Under each motor of a spraying drone is a round housing with a circuit board, and whatever falls between the motor's outer fins would land on it. This part closes the housing's top, 71.2 mm inside and 75.6 mm outside, and is clamped between it and the motor's foot. From the shared centre, four M3 screws pass on a 54 mm circle. Cooling air must go up through the foot's four 13 mm vents on a 42 mm circle, turned 45 degrees from the screws. The motor's three wires come down to the board through one of these vents, in a sleeve that ends 4 mm above the foot's underside. A 16 mm bearing and a turning 8 mm shaft end stand at the centre. Wires up to 2.9 mm thick pass over capacitors that end 5.9 mm below the foot, so height is scarce. The surroundings are wet with pesticide; 40,000 are needed yearly.

Height settles the thickness. With 5.9 mm between capacitors and foot, a plate of 0.8 mm leaves 5.1 mm for wires of 2.9 mm.

It also lies in the screw joint, where a plastic sheet would add creep under the screws. Aluminium 5052-H32 doesn't, and it stands the wet once anodised. At 40,000 a year a flat disc with holes is stamped: pilots, vents, then the blank. Tumbling takes off the sharp edges, which matters with wires just below. It isn't enough for the motor's three wires: from a sleeve that ends 4 mm above the foot's underside, they would pass the vent's 0.8 mm edge bare, and vibration could chafe them through. The plate therefore needs a sleeve 8 mm longer, which ends 3.2 mm below it, and this is asked of the motor's designer. It must be made before the plate goes into production. The sleeve is 7.5 mm across, so the 13 mm vent passes it with 2.75 mm to spare all round.

The disc is 75 mm across. It covers the 71.2 mm opening with 1.9 mm to spare all round and stays inside the housing's edge. The screw holes are 3.4 mm and the vents 13 mm, in line with the foot's. The centre hole is 17 mm, so the plate touches neither bearing nor shaft.

The part in CadQuery (millimetres):

```python
"""Splash plate. Shuts the drive board's room against what falls through the motor's fins"""

import math
import cadquery as cq

DIAGONALS = (45, 135, 225, 315)
M3_CLEAR = 3.4
BASE_R = 38
SPLASH_T = 0.8
POST_R = 27
POSTS = [(POST_R * math.cos(math.radians(a)), POST_R * math.sin(math.radians(a))) for a in DIAGONALS]
FOOT_VENTS, FOOT_VENT_D = [(21, 0), (0, 21), (-21, 0), (0, -21)], 13
BEARING_D = 16

SPLASH_D = 2 * BASE_R - 1
SPLASH_HOLES = {M3_CLEAR: POSTS, FOOT_VENT_D: FOOT_VENTS, BEARING_D + 1: [(0, 0)]}

plate = cq.Workplane("XY").circle(SPLASH_D / 2).extrude(SPLASH_T)
for d, centres in SPLASH_HOLES.items():
    plate = plate.faces(">Z").workplane(origin=(0, 0, SPLASH_T)).pushPoints(centres).hole(d)

result = plate
```
